Wrapped biscuits leave the sealing jaws on a flat belt, 190 mm wide and 1 mm thick. This roller turns the belt round at the end next to the jaws.

Take the roller's axis and its middle as datum. The jaws sweep a circle of 60.4 mm radius. Their axis is 74 mm away and, as the head is raised, passes the roller's own height. Belt adjustment moves the roller up to 3 mm towards them. The arms that carry the fixed axle have their inner faces 105.5 mm each side of the middle. The axle is 9 mm thick, with a 686 bearing (6 x 13 x 5 mm) near each end.

The belt runs at 9.5 m/min. Allow 500 N for the pull of both its runs together, an estimate still to be tested. The crowned drive roller keeps the belt on track. Expect crumbs and wiping, no water jets. 120 a year.

The jaws decide the diameter. With the roller adjusted fully forward, 74 − 3 − 60.4 = 10.6 mm remain for roller and belt. A radius of 8 mm plus 1 mm of belt leaves 1.6 mm; a 20 mm roller would put the belt into the jaws' path.

Sixteen millimetres still holds a 13 mm bearing, with 1.5 mm of wall round it. Each end has a seat 5 mm deep, bored 0.01 mm under size so that the bearing stays put, with a lead-in for pressing. Between the seats the bore is 10 mm, which clears the 9 mm axle by 0.5 mm all round.

It is turned from 6061 tube and anodised. At mid-length the bending stress is 500 N × (203 / 4 − 190 / 8) mm / 341 mm³ = 40 MPa, easy for this alloy.

The length of 208 mm gives the belt 9 mm to wander each way and keeps 1.5 mm from the arms. The surface is straight, since the drive roller does the tracking.

The model, in OpenSCAD:

```openscad
// Nose roller.

$fn = 96;

NOSE_R = 8;
NOSE_HALF = 104;
BEARING_OUTSIDE = 13;  // 686 bearing
BEARING_WIDTH = 5;
HOUSING_FIT = 0.01;
LEAD_IN = 0.5;
EDGE = 0.5;
BETWEEN = 10;  // bore between the bearings
eps = 0.01;

// A shaft along Z, centred, with both ends chamfered.
module shaft(r, half, edge) {
    rotate_extrude()
        polygon([
            [0, -half], [r - edge, -half], [r, -half + edge],
            [r, half - edge], [r - edge, half], [0, half]
        ]);
}

// A bore that something fits into, up from z = 0, with a lead-in at its mouth.
module fit_bore(d, depth) {
    rotate_extrude()
        polygon([
            [0, -eps], [d / 2 + LEAD_IN, -eps], [d / 2 + LEAD_IN, 0],
            [d / 2, LEAD_IN], [d / 2, depth], [0, depth]
        ]);
}

// Bores a roller along Z for a bearing in each end.
module bearing_bores(outside, width, between, half) {
    cylinder(d = between, h = 2 * (half + eps), center = true);
    for (end = [0, 1])
        mirror([0, 0, end])
            translate([0, 0, -half])
                fit_bore(outside - HOUSING_FIT, width);
}

difference() {
    shaft(NOSE_R, NOSE_HALF, EDGE);
    bearing_bores(BEARING_OUTSIDE, BEARING_WIDTH, BETWEEN, NOSE_HALF);
}
```
